A robot mop's belt, 260 mm wide, must be wetted evenly across its width by water with detergent from a small pump, and this part spreads the water. It hangs under a flat roof, 2 mm thick, which is the datum: water comes in from above at x = -125 mm through a separate lid 1.6 mm thick that closes the part's top and reaches into it with a tongue 0.8 mm deep, the roof has 3.2 mm holes for thread-forming screws 2.9 x 9.5 at x = -50 and 60, 10 mm ahead of the water line, and the belt runs backward about 15 mm below the roof, over a roller whose axis is 4 mm ahead of that line. The belt can throw drops forward, and 30,000 parts a year are needed.

Even wetting calls for many small outlets on a wide channel. I mould an open trough in ABS, to be closed by welding on the lid.

Twelve outlets at 21 mm pitch span 231 mm of the belt. Each tapers from 1.4 to about 1.05 mm, so all twelve together have 10 mm². The channel, 5.6 mm wide and 4 deep below the lid's tongue, has about 22 mm², so little pressure is lost along it. The outlets end in short studs about 4 mm above the belt, where drops can fall off instead of creeping along the underside.

A lip 5.5 mm deep along the front edge catches splashes. Two bosses on short arms stand ahead of the channel, so the screws never enter the water, and they rise past the lid to bear on the roof.

CAD program (build123d, mm):

```python
"""Nozzle bar. The roof's underside lies at z = 42 and the water line at y = 58; +y is backward."""

import math
from build123d import *

DRAFT = 1
STEEP = 0.6
UNDRAFTED = 3
THIN_COVE = 0.8
PILOT = 2.3
BOSS = 6
ROOF_Z = 42
NOZZLES = 12
NOZZLE_PITCH = 21
NOZZLE_Y = 58
NOZZLE_SCREWS = [(-50, 48), (60, 48)]


def closed(runs):
    """The face inside runs of one point or of three (an arc), joined by lines."""
    edges = []
    for run, following in zip(runs, runs[1:] + runs[:1]):
        if len(run) == 3:
            edges.append(Edge.make_three_point_arc(*run))
        if (Vector(run[-1]) - Vector(following[0])).length > 1e-5:
            edges.append(Edge.make_line(run[-1], following[0]))
    face = Face(Wire(edges))
    return face if face.normal_at().Z > 0 else -face


def outline(*corners):
    """A polygon; a corner's third number is its radius."""
    runs = []
    for before, corner, after in zip(corners[-1:] + corners[:-1], corners, corners[1:] + corners[:1]):
        at, radius = Vector(*corner[:2]), corner[2] if len(corner) > 2 else 0
        a, b = ((Vector(*p[:2]) - at).normalized() for p in (before, after))
        half = math.radians(a.get_angle(b)) / 2
        runs.append([at + a * radius / math.tan(half), at + (a + b).normalized() * radius * (1 / math.sin(half) - 1), at + b * radius / math.tan(half)] if radius else [at])
    return closed(runs)


def rect(u0, u1, v0, v1, radius=0):
    return outline((u0, v0, radius), (u1, v0, radius), (u1, v1, radius), (u0, v1, radius))


def patch(u, v, length, width, radius=0):
    return rect(u - length / 2, u + length / 2, v - width / 2, v + width / 2, radius)


def disc(u, v, d):
    return Face(Wire.make_circle(d / 2, Plane((u, v, 0))))


def discs(places, d):
    return [disc(*p[:2], d) for p in places]


def prism(sketch, start, end, along="z", draft=None, nose=0, root=0):
    """The sketch, true at start, extruded to end, narrowing by its draft; nose rounds the end, and root flares the start. Sketches lie in (x, y), (y, z) or (x, z)."""
    plane = {"z": Plane.XY.offset(start), "x": Plane.YZ.offset(start), "y": Plane.XZ.offset(-start)}[along]
    way = Vector(*(float(along == k) for k in "xyz")) * math.copysign(1, end - start)
    height = abs(end - start)
    if draft is None:
        draft = 0 if height <= UNDRAFTED + 1e-6 else DRAFT if height <= 25 else STEEP
    solids = []
    for face in [f for s in (sketch if isinstance(sketch, list) else [sketch]) for f in s.faces()]:
        solid = extrude(plane * face, height, dir=way, mode=Mode.PRIVATE).solid()
        if draft:
            sides = [f for f in solid.faces() if abs(f.normal_at().dot(way)) < 0.5]
            solid = solid.draft(sides, Plane(plane.origin, z_dir=way), draft)
        if nose:
            solid = solid.fillet(nose, solid.faces().sort_by(Axis(plane.origin, way))[-1].edges())
        if root:
            ground = Solid.extrude(Plane(solid.faces().sort_by(Axis(plane.origin, way))[0]) * patch(0, 0, 1000, 1000), -way)
            standing = solid + ground
            solid = standing.fillet(root, sharp_edges(standing).group_by(Axis(plane.origin, way))[0]) - ground
        solids.append(solid)
    return solids[0] if len(solids) == 1 else solids


def pad(sketch, start, end, along="z", draft=None, nose=0, root=0):
    add(prism(sketch, start, end, along, draft, nose, root))


def pocket(sketch, start, end, along="z", draft=None, nose=0, root=0):
    add(prism(sketch, start, end, along, draft, nose, root), mode=Mode.SUBTRACT)


def sharp_edges(shape, inside=True):
    """The edges in which two faces meet in a sharp inside corner, or in an outside one."""
    sides = {}
    for face in shape.faces():
        for edge in face.edges():
            sides.setdefault(edge, []).append(face.normal_at(edge @ 0.5))
    return ShapeList(edge for edge, (one, *other) in sides.items() if other and one.cross(other[0]).dot(edge % 0.5) * (-1 if inside else 1) > 0.7)


def pilots(places, top, floor, along="z"):
    pocket(discs(places, PILOT), top, floor, along, 0.55 if abs(top - floor) > 8 else 0)


NOZZLE_TOP, NOZZLE_X = ROOF_Z - 1.6, [(k - (NOZZLES - 1) / 2) * NOZZLE_PITCH for k in range(NOZZLES)]

with BuildPart() as bar:
    pad(patch(0, NOZZLE_Y, 258, 9, 2), NOZZLE_TOP, 34)
    pad(rect(-128, 128, NOZZLE_Y - 4.2, NOZZLE_Y - 2.8), 34, 28.5)  # splash lip
    pad([patch(x + NOZZLE_PITCH / 2, NOZZLE_Y, 1.2, 7) for x in NOZZLE_X[:-1]], 34, 31)
    pad(discs([(x, NOZZLE_Y + 0.5) for x in NOZZLE_X], 3.8), 34, 31, draft=2)
    pad([rect(x - 1, x + 1, y + 2, NOZZLE_Y - 3.5) for x, y in NOZZLE_SCREWS], NOZZLE_TOP, NOZZLE_TOP - 3)
    pad(discs(NOZZLE_SCREWS, BOSS), NOZZLE_TOP, 33)
    pad(discs(NOZZLE_SCREWS, BOSS), NOZZLE_TOP, ROOF_Z)
    pocket(patch(0, NOZZLE_Y, 254.6, 5.6, 1), NOZZLE_TOP, 35.6, nose=THIN_COVE)
    pocket(discs([(x, NOZZLE_Y + 0.5) for x in NOZZLE_X], 1.4), 36, 31, draft=2)
    pilots(NOZZLE_SCREWS, ROOF_Z, 33)

result = bar.part
```
